Microplates differ in the height of their bottom flange, yet a mixer's tray must grip them all against a 9.3 N pull that turns with the crank. This pad, 9,000 a year, sits upright on the tray's wall in a seat 7.4 mm wide and, over most of that width, 9.7 mm high, with the plate's skirt 1.95 mm in front of the seat once the plate is home. Two pads act together in each direction, and pressing the plate down past all four should take no more than 25 N. Alcohol may splash on it.

Two pads must push with more than 9.3 N, so each needs about 5 N within a gap of 1.95 mm. A very firm polyurethane foam, about 0.35 MPa when squeezed by a third, does that over a small area.

Only a nose at the foot is 3 mm thick, and only 1.3 mm high, so it meets the lowest part of any skirt, however high the flange. With the squeezed part of the ramp above it, it gives about 0.35 x 7 x (1.3 + 1.0) = 5.6 N. The ramp, 2.8 mm high, leads the plate in and keeps the push down. Above it the pad is 1.5 mm thick and stays clear of the plate. Being 10 mm high, the pad stands 0.3 mm above most of its seat, which does no harm, as its top carries no load.

The section is the same across the whole width, so pads are simply cut to 7 mm from a bevelled, self-adhesive strip. Loading force and ageing are to be tested.

The model, in build123d:

```python
"""Bumper, lying on its back: its height runs from the foot along +Y, its thickness from the tray's wall along +Z."""

from build123d import *

BUMPER, BUMPER_T, BUMPER_RAMP = (7, 10, 1.3), (3, 1.5), 2.8  # width, height and height of the nose; thickness at the nose and at the top


def bumper_profile(size):
    (_, high, nose), (thick, thin) = size, BUMPER_T
    return [(0, 0), (high, 0), (high, thin), (nose + BUMPER_RAMP, thin), (nose, thick), (0, thick)]


size = BUMPER

with BuildPart() as pad:
    with BuildSketch(Plane.YZ):
        Polygon(*bumper_profile(size), align=None)
    extrude(amount=size[0] / 2, both=True)

result = pad.part
```
